- A toothed belt must go onto its pulley from the open end. This part then closes that end and keeps the belt on.
- Pulley: 35.5 mm over the teeth. Its end face is the datum.
- The end face has a central recess, 27.5 mm across and 1 mm deep, with a 1.7 mm pilot hole in the middle, 10 mm deep from the datum.
- Belt: 4 mm wide, in a 5 mm track that ends at the datum. Its back runs at 19.0 mm radius.
- Load: the belt's edge rubbing sideways; allow 11 N.
- It turns with the pulley, at up to 60 rpm, and comes off for belt changes.
- Four a year.

The belt's back runs at 19.0 mm, so the rim goes out to 20 mm and stands 1 mm above it. Its inner face slopes away by 0.3 mm toward the edge, which leads a wandering belt back in.

A spigot of 27.1 mm centres the cap in the recess and seats on its floor. This leaves the rim 0.3 mm off the ends of the teeth, so the seat alone sets its position.

The side load is small, and one 2.2 mm tapping screw in the middle holds it. The screw's head is sunk in a 5 mm counterbore over 2 mm of material. At four pieces a year I print it in nylon powder, which needs no tool.

The part in FreeCAD (millimetres):

```python
"""Pulley cap. The pulley's outer rim, fitted after the belt."""

import math
import FreeCAD as App
import Part
from FreeCAD import Vector

ST22_CLEAR = 2.6
BELT_PITCH = 3
BELT_LAND = 0.38
PULLEY_TEETH = 38
PITCH_R = PULLEY_TEETH * BELT_PITCH / (2 * math.pi)
PULLEY_R = PITCH_R - BELT_LAND
RIM_D = 40


def spin(profile):
    """Revolves (radius, height) points about the Z axis."""
    points = [Vector(r, 0, z) for r, z in profile]
    face = Part.Face(Part.makePolygon(points + points[:1]))
    return face.revolve(Vector(0, 0, 0), Vector(0, 0, 1), 360)


cap = spin([(ST22_CLEAR / 2, -1), (PULLEY_R - 4.6, -1), (PULLEY_R - 4.2, -0.6), (PULLEY_R - 4.2, 0.3), (PULLEY_R, 0.3), (RIM_D / 2, 0.6), (RIM_D / 2, 3), (RIM_D / 2 - 1, 4),
            (14.5, 4), (14, 3.4), (2.5, 3.4), (2.5, 1), (ST22_CLEAR / 2, 1)])

result = cap
Part.show(result)
```
